Each side of a robot's head has a half-round ear that glows. The ear sits on a flat of the face shell, just under the straight rim of the helmet; sizes run from the middle of that upper edge. The flat ends short of the ear's front upper corner, where the face lies up to 5 mm behind the flat's plane.

The flat has two 2.7 mm holes through its 2.5 mm wall, 22 mm to each side and 32 mm down. A light module, 20 × 20 × 3 mm, is stuck to it 20 mm down and must shine outward through the ear. On the ear's outer face, 12 mm from the flat, lies a half-round diffuser of 44 mm radius. A cap holds it with two 2.5 mm pegs, 26 mm to each side and 16 mm down, which go 2 mm into the ear. The diffuser has an 8 mm hole on the centre line, 36 mm down. The ear bears only a touch or a wipe. 1,200 are needed a year.

The ear is a small cup with pegs, painted outside, and the same piece serves left and right. At 1,200 a year one simple injection mould makes sense, in ABS.

Its outline is half a disc of 49 mm radius, cut straight along the helmet's rim, with 10 mm corners. That leaves a border round the diffuser. The sides lean in by 8°, which frees the piece from the mould, and the outer edge is rounded by 3 mm. The wall is 2 mm.

Two 2.5 mm pegs grow from the roof and reach 2.5 mm past the rim, through the face shell's wall. They set the position, and glue only has to hold it.

The ear's rim lies in one plane, which the face doesn't reach all round. From about 12 mm in front of the middle of the ear's upper edge, round the front corner, to about 29 mm down, the rim stands off the face by up to 5 mm. A rim that reached down to the face there would need a second, mirrored piece, because the front corner changes sides between right and left. So the face shell's designer is asked to build the shell out there to the plane of the flat, by up to 5 mm, with its wall kept at 2.5 mm, before either piece is moulded. The ear keeps its level rim to suit, and seats all round only on a shell with that change.

A 22 mm hole lets out the light over the module. Two 2.7 mm holes take the cap's pegs. The mould's gate sits 36 mm down, where the diffuser's 8 mm hole clears its stub and the cap hides it.

The part in CadQuery (millimetres):

```python
"""Ear."""

import math
import cadquery as cq


def tan(degrees):
    return math.tan(math.radians(degrees))


def four(x, y, about=(0, 0)):
    """The corners of a rectangle of half sizes x and y."""
    return [(about[0] + i * x, about[1] + j * y) for j in (-1, 1) for i in (-1, 1)]


MOULDED_WALL = 2.5
EAR_R = 49
EAR_H = 12
PEG_D = 2.5
PEG_HOLE = 2.7
EAR_PEGS = four(22, 32)[:2]
EAR_CAP_PEGS = four(26, 16)[:2]


def half_disc(radius, inset=0):
    """An ear's outline, hanging from its straight edge."""
    return (
        cq.Sketch()
        .circle(radius - inset)
        .push([(0, -inset - radius)])
        .rect(4 * radius, 2 * radius, mode="i")
        .reset()
        .vertices()
        .fillet(10 - inset)
        .reset()
    )


def holes(spots, diameter, depth=40):
    """Cutters for holes along z, reaching so far each way."""
    return cq.Workplane("XY").pushPoints(spots).circle(diameter / 2).extrude(depth, both=True)


def peg(tip, root):
    """A moulded peg that points down, with a lead-in."""
    r = PEG_D / 2
    return (
        cq.Workplane("XZ")
        .moveTo(0, tip)
        .lineTo(r - 0.4, tip)
        .lineTo(r, tip + 0.4)
        .lineTo(r, 0)
        .lineTo(r + root * tan(1), root)
        .lineTo(0, root)
        .close()
        .revolve(360, (0, 0), (0, 1))
    )


EAR_WIRE = (0, -20)


def ear_body(wall=0):
    return (
        cq.Workplane("XY")
        .placeSketch(half_disc(EAR_R, wall))
        .extrude(EAR_H - wall, taper=8)
        .faces(">Z")
        .edges()
        .fillet(3 - wall)
    )


ear = (
    ear_body()
    .cut(ear_body(2))
    .cut(holes([EAR_WIRE], 22))  # the light comes out here
    .cut(holes(EAR_CAP_PEGS, PEG_HOLE))
)
for x, y in EAR_PEGS:
    ear = ear.union(peg(-MOULDED_WALL, EAR_H - 1).translate((x, y, 0)))

result = ear
```
